The front of a small two-wheel-drive toy car slides on one point, forward, back and sideways as it turns, over hard floors and short carpet. That point is on the centreline, under a 1.8 mm thick ABS floor whose underside is 3 mm above the ground. There is a 3.75 mm hole in it; sound slots begin 7.5 mm behind the hole's centre, and a speaker leaves 1.8 mm of room above the floor. The slider normally carries about 0.9 N, and up to 110 N if a child leans on the nose. Yearly quantity: 100,000.

It slides in every direction, so the underside is a round dome. A 9 mm radius meets the ground at one point and rises gently, so it can ride over joints and carpet loops. Acetal is slippery and wears slowly against floors, and it moulds with a smooth face.

The dome is 12.4 mm across, which stays short of the sound slots. Its flat back bears on the floor's underside over about 111 mm², so 110 N gives only 1 MPa there, and the fastening carries none of it.

The fastening is a 3.6 mm stud through the hole. It is hollow, 1.6 mm inside, so its end can be staked over with little heat or force. The head that this forms is 5 mm across and 0.9 mm high, half the room under the speaker. The program draws it already formed; the stud is moulded straight, about 3.7 mm long, so that 1.9 mm stands above the floor to fill the head. No screw or glue is needed.

CAD program (CadQuery, mm):

```python
"""Nose skid, drawn as staked in the car; it is moulded with a straight stud and no head. z = 0 is the ground."""

import math
import cadquery as cq

SKID_R = 9
SKID_LAND = 0.5
SKID_STUD = (3.6, 1.6)
SKID_HEAD = (5, 0.9)
FLOOR_Z = 3
RIM_Z = 4.8

stud_l = RIM_Z - FLOOR_Z + SKID_HEAD[1]
head = SKID_HEAD

edge = math.acos(1 - (FLOOR_Z - SKID_LAND) / SKID_R)


def dome(angle):
    """The point of the dome's profile at that angle from its lowest point."""
    return SKID_R * math.sin(angle), SKID_R * (1 - math.cos(angle))


part = (
    cq.Workplane("XZ")
    .moveTo(0, 0)
    .threePointArc(dome(edge / 2), dome(edge))
    .lineTo(dome(edge)[0], FLOOR_Z)
    .lineTo(0, FLOOR_Z)
    .close()
    .revolve(360, (0, 0, 0), (0, 1, 0))
)
stud = cq.Workplane("XY", origin=(0, 0, FLOOR_Z)).circle(SKID_STUD[0] / 2).extrude(stud_l)
stud_head = (
    cq.Workplane("XY", origin=(0, 0, FLOOR_Z + stud_l - head[1]))
    .circle(head[0] / 2)
    .extrude(head[1])
)
bore = cq.Workplane("XY", origin=(0, 0, 2)).circle(SKID_STUD[1] / 2).extrude(FLOOR_Z + stud_l - 2)

result = part.union(stud).union(stud_head).cut(bore)
```
